- 2,000 a year, for a curved door that turns 102 degrees about an upright axis in an indoor robot.
- The hub joins the door's plates to their bearings.
- Datum: door axis; z = 0 on the fixed plate below, which the hub must not touch.
- Bearings: two sealed 6000 (10 x 26 x 8 mm), stacked from z = 4 to 20 on a fixed spindle. The spindle's foot is 24 mm across up to z = 3. A 15 mm washer and a nut lie on top of the inner rings.
- Plates, all with 32.2 mm bores: a carrier from z = 2 to 5, a gear from 8 to 13, a latch arm from 13 to 17. Six M3 screws on a 44 mm circle clamp them to the hub.
- The door's skin surrounds the hub between z = 5 and 8, with a bore of 54.6 mm.
- Loads: the door's weight tilts the hub with about 1 N m; forcing the locked door puts up to 490 N across the axis.

Three plates and two bearings must share one axis, which makes this a turned part. Aluminium bar is enough: 490 N over a seat 26 mm across and 16 mm long is 1.2 MPa.

The neck is 32 mm across and runs from z = 1 to 22, so it centres the carrier below and gear and arm above. Its foot clears the fixed plate by 1 mm. A flange from z = 5 to 8 fills the space between carrier and gear. At 54 mm it clears the door's skin by 0.3 mm all round, and it has six 3.4 mm holes for the clamping screws.

The bearings press into a bore of 25.99 mm from below, up to a 2 mm lip at the top. The lip's 22 mm hole stops the outer rings and lets washer and nut pass. The wall round the bearings is 3 mm.

The neck is turned first; soft jaws then grip it for the lower pilot and the bearing seat.

The model, in build123d:

```python
"""Door hub. Here z = 0 is the hub's foot, 1 mm above the fixed plate that the brief measures from."""

import math
from build123d import *

WALL = 3
BEARING_OD, HUB_D, HUB_FLANGE, HUB_PILOT, HUB_H, HUB_SEAT, HUB_LIP_D, HUB_PCD = 26, 32, 54, 4, 21, 19, 22, 44
HUB_BORE = BEARING_OD - 0.01  # two 6000 bearings are pressed in
UP = (Align.CENTER, Align.CENTER, Align.MIN)


def polar(r, degrees):
    return r * math.cos(math.radians(degrees)), r * math.sin(math.radians(degrees))


HUB_SCREWS = [polar(HUB_PCD / 2, a) for a in range(0, 360, 60)]


def drill(points, d, plane=Plane.XY, depth=20):
    """Holes in the part that is being built, reaching depth to both sides of the plane."""
    with Locations(*[plane.location * Pos(*p) for p in points]):
        Cylinder(d / 2, 2 * depth, mode=Mode.SUBTRACT)


with BuildPart() as hub:
    Cylinder(HUB_D / 2, HUB_H, align=UP)
    with Locations((0, 0, HUB_PILOT)):
        Cylinder(HUB_FLANGE / 2, WALL, align=UP)
    chamfer(hub.edges().group_by(Axis.Z)[-1], 0.5)
    Cylinder(HUB_BORE / 2, HUB_SEAT, align=UP, mode=Mode.SUBTRACT)
    chamfer(hub.edges().group_by(Axis.Z)[0], 0.5)
    Hole(HUB_LIP_D / 2)
    drill(HUB_SCREWS, 3.4)

result = hub.part
```
